- Joins a copper core to a plug pin in a 400 V socket, at 32 A continuous. 200,000 a year.
- Datum: the tail's end face; z toward the plug.
- Pin: 6 mm, entering from the front and ending at z 23.8. A 5.8 mm gauge must be held against 5 N.
- Tube round it: 10 mm bore at the tail, 9.1 mm at the front. A lip with a 6.8 mm hole stops the sleeve at z 46.4.
- Rear cover: a pocket 9.0 mm across centres the tail. The core enters through a 5.6 mm hole, 0.85 mm off axis.
- Core: rigid copper, 2.5 to 10 mm², stripped 12 mm, clamped by an M4 screw at z 4 from the side opposite that offset.
- A spring ring, 7.8 mm inside and 5 mm wide, squeezes the front from z 39.1 to 44.1.
- Axial load: 30 N either way.

One piece of free-cutting brass carries both terminal and pin socket, so there is no joint between them. It is turned, then cross-drilled, tapped and slit.

The 8.8 mm tail has a 4.5 mm blind bore, 12 mm deep to suit the stripped core. The bore follows the cover's hole, 0.85 mm off axis, which leaves 4.4 + 0.85 − 2.25 = 3.0 mm of brass for the M4 thread.

Two crossed 0.6 mm slits make four fingers 22.7 mm long. A funnel leads the pin into a 5.95 mm throat; behind it the bore opens to 6.2 mm, so only the throat grips. The bore ends 1.5 mm beyond the pin. Since 5.95 mm is loose on the gauge, the grip comes from the spring ring, which sits in a groove 5.4 mm wide.

Under that groove 17.8 mm² remains: 32 / 17.8 = 1.8 A/mm². The nose is 7.4 mm across, so the lip holds it.

The part in FreeCAD (millimetres):

```python
"""Phase sleeve."""

import FreeCAD as App
import Part
from FreeCAD import Vector
from math import radians, tan

PHASE_PIN = 6.0
MOUTH_Y, PLUG_DEPTH = 71.5, 45.2
FLOOR_Y = MOUTH_Y - PLUG_DEPTH
TAIL_Y, TAIL_L = 2.5, 15.0
WIRE_BORE_D, WIRE_BORE_L, SCREW_AT = 4.5, 12.0, 4.0  # IEC 60309-1 pillar terminal, 2.5 to 10 mm2
SLIT_W, THROAT_L, FUNNEL = 0.6, 7.5, 0.5
BAND_W = 5.0
BAND_AT = 1.8
SCREW_D = 4.0


class Contact:
    """Sizes of a sleeve, from the plug's pin."""

    def __init__(self, pin, length, entry, bore_offset, band_t):
        self.length, self.wire_mouth = length, entry + 0.6
        self.bore_offset = bore_offset  # away from the screw, to give it 3 mm of thread
        # the band closes the fingers on the IEC 60309-2 gauge, 0.2 under the pin
        self.tail, self.fingers, self.groove, self.nose = pin + 2.8, pin + 2.4, pin + 2.4 - 2 * band_t, pin + 1.4
        self.throat, self.relief = pin - 0.05, pin + 0.2
        self.depth = TAIL_Y + length - FLOOR_Y + 1.5
        self.slit = self.depth - 1


PHASE = Contact(PHASE_PIN, length=46.0, entry=5.6, bore_offset=0.85, band_t=0.3)


def sleeve_outline(kind):
    """Radius and z outside a sleeve, from its mouth to its tail."""
    tail, fingers, groove, top = kind.tail / 2, kind.fingers / 2, kind.groove / 2, kind.length
    band = top - BAND_AT
    return [(kind.nose / 2, top), (fingers, top - 0.9), (fingers, band + 0.6), (groove, band), (groove, band - BAND_W - 0.4),
            (fingers, band - BAND_W - 0.4), (fingers, TAIL_L + 1), (tail, TAIL_L), (tail, 0)]


def sleeve_bore(kind):
    """Radius and z inside a sleeve, from its mouth: funnel, throat and relief."""
    throat, relief, top = kind.throat / 2, kind.relief / 2, kind.length
    return [(throat + FUNNEL, top), (throat, top - 2 * FUNNEL), (throat, top - THROAT_L), (relief, top - THROAT_L - 1.5),
            (relief, top - kind.depth), (relief - 0.35, top - kind.depth - 0.6)]


def turned(points, x=0):
    """Solid of revolution from radius and z, about the vertical axis at x."""
    outline = [Vector(x + r, 0, z) for r, z in points]
    face = Part.Face(Part.makePolygon(outline + outline[:1]))
    return face.revolve(Vector(x, 0, 0), Vector(0, 0, 1), 360)


kind = PHASE

bore = sleeve_bore(kind)
point = tan(radians(20))  # drill point of 140 degrees
r, z = bore[-1]
sleeve = turned([(0, 0), *sleeve_outline(kind)[::-1], *bore, (r, z - 0.5), (0, z - 0.5 - r * point)])

r = WIRE_BORE_D / 2
wire_bore = turned([(0, 0), (kind.wire_mouth / 2, 0), (r, kind.wire_mouth / 2 - r), (r, WIRE_BORE_L),
                    (0, WIRE_BORE_L + r * tan(radians(31)))], -kind.bore_offset)
sleeve = sleeve.cut(wire_bore)

screw_hole = Part.makeCylinder(SCREW_D / 2, kind.tail, Vector(-kind.bore_offset, 0, SCREW_AT), Vector(1, 0, 0))
sleeve = sleeve.cut(screw_hole)

slit_z = kind.length - kind.slit
for width, depth in ((kind.tail, SLIT_W), (SLIT_W, kind.tail)):
    sleeve = sleeve.cut(Part.makeBox(width, depth, kind.slit, Vector(-width / 2, -depth / 2, slit_z)))

result = sleeve.removeSplitter()
Part.show(result)
```
